Design the planet gear for a spur differential. Four go into each tractor, so 800 a year.

It turns on a fixed 8 mm hardened pin between two cheeks 34 mm apart. Measured from one cheek, the sun that it meshes with has its teeth from 0.1 to 11.6 mm: 24 teeth, module 1.25, 20 degrees, at 25.625 mm centre distance. The second sun lies on the same axis with teeth from 22.4 to 33.9 mm and a 32.5 mm tip diameter; the planet must not touch it. Between their teeth both suns have 24 mm necks. The planet must also mesh with an identical partner, mounted end for end, 21.25 mm away.

At peak each mesh carries 1.8 kN. It runs in grease and only turns when the tractor corners.

Both centre distances give 17 teeth. The real question is how far along the gear they should run. They must cover the near sun, overlap the partner's teeth and stop before the far sun. At 21.5 mm they overlap the partner by 9.4 mm and stay nominally 0.7 mm from the far sun's teeth.

That overlap is the narrowest mesh: 1,800 / (9.4 × 1.25 × 0.30) gives about 510 N/mm² at the root, at peak only. Plain steel would not do, so it is 16MnCr5, hobbed and case-hardened.

Past the teeth a 13 mm neck carries on to a total length of 33.6 mm. It clears the far sun's tips by 2.9 mm and keeps the gear in place between the cheeks, with 0.4 mm of end play. The bore is ground to 8.05 mm after hardening, a running fit on the pin.

The model, in CadQuery:

```python
"""Planet. Its teeth reach from one sun to its partner; its neck passes the other sun.

The origin is on its toothed end, which lies 0.2 mm from the cheek when the end play is shared equally.
"""

import math
import cadquery as cq

sin = lambda a: math.sin(math.radians(a))
cos = lambda a: math.cos(math.radians(a))
DIFF = (1.25, 17, 24)
BACKLASH = 0.08
RING_W = 38
CHEEK_SPIGOT = 2
PIN_D = 8
END_PLAY = 0.4
DIFF_ROOM = RING_W - 2 * CHEEK_SPIGOT
PLANET_W = 21.5


def polar(r, angle):
    return r * cos(angle), r * sin(angle)


def bore(diameter, length, edge):
    """A through bore, with a lead-in at both mouths."""
    r = diameter / 2
    points = [(0, 0), (r + edge, 0), (r, edge), (r, length - edge), (r + edge, length), (0, length)]
    return cq.Workplane("XZ").polyline(points).close().revolve(360, (0, 0, 0), (0, 1, 0))


def teeth(module, count):
    """Involute spur teeth, 20 degrees, with one tooth centred on +x."""
    pitch_r = module * count / 2
    base, root, tip = pitch_r * cos(20), pitch_r - 1.25 * module, pitch_r + module
    involute = lambda r: math.sqrt(max((r / base) ** 2 - 1, 0)) - math.acos(min(base / r, 1))
    half = lambda r: math.degrees((math.pi * module / 2 - BACKLASH) / 2 / pitch_r + involute(pitch_r) - involute(r))
    middle = (base + tip) / 2
    outline = cq.Workplane("XY").moveTo(*polar(root, -half(base)))
    for k in range(count):
        mid, after = 360 * k / count, 360 * (k + 1) / count
        outline = (
            outline.lineTo(*polar(base, mid - half(base)))
            .threePointArc(polar(middle, mid - half(middle)), polar(tip, mid - half(tip)))
            .threePointArc(polar(tip, mid), polar(tip, mid + half(tip)))
            .threePointArc(polar(middle, mid + half(middle)), polar(base, mid + half(base)))
            .lineTo(*polar(root, mid + half(base)))
            .threePointArc(polar(root, (mid + after) / 2), polar(root, after - half(base)))
        )
    return outline.close()


PLANET_L = DIFF_ROOM - END_PLAY
PLANET_BORE = PIN_D + 0.05

planet = (
    teeth(DIFF[0], DIFF[1])
    .extrude(PLANET_W)
    .faces(">Z")
    .workplane()
    .circle(13 / 2)
    .extrude(PLANET_L - PLANET_W)
    .faces(">Z")
    .edges()
    .chamfer(0.5)
    .cut(bore(PLANET_BORE, PLANET_L, edge=0.3))
)

result = planet
```
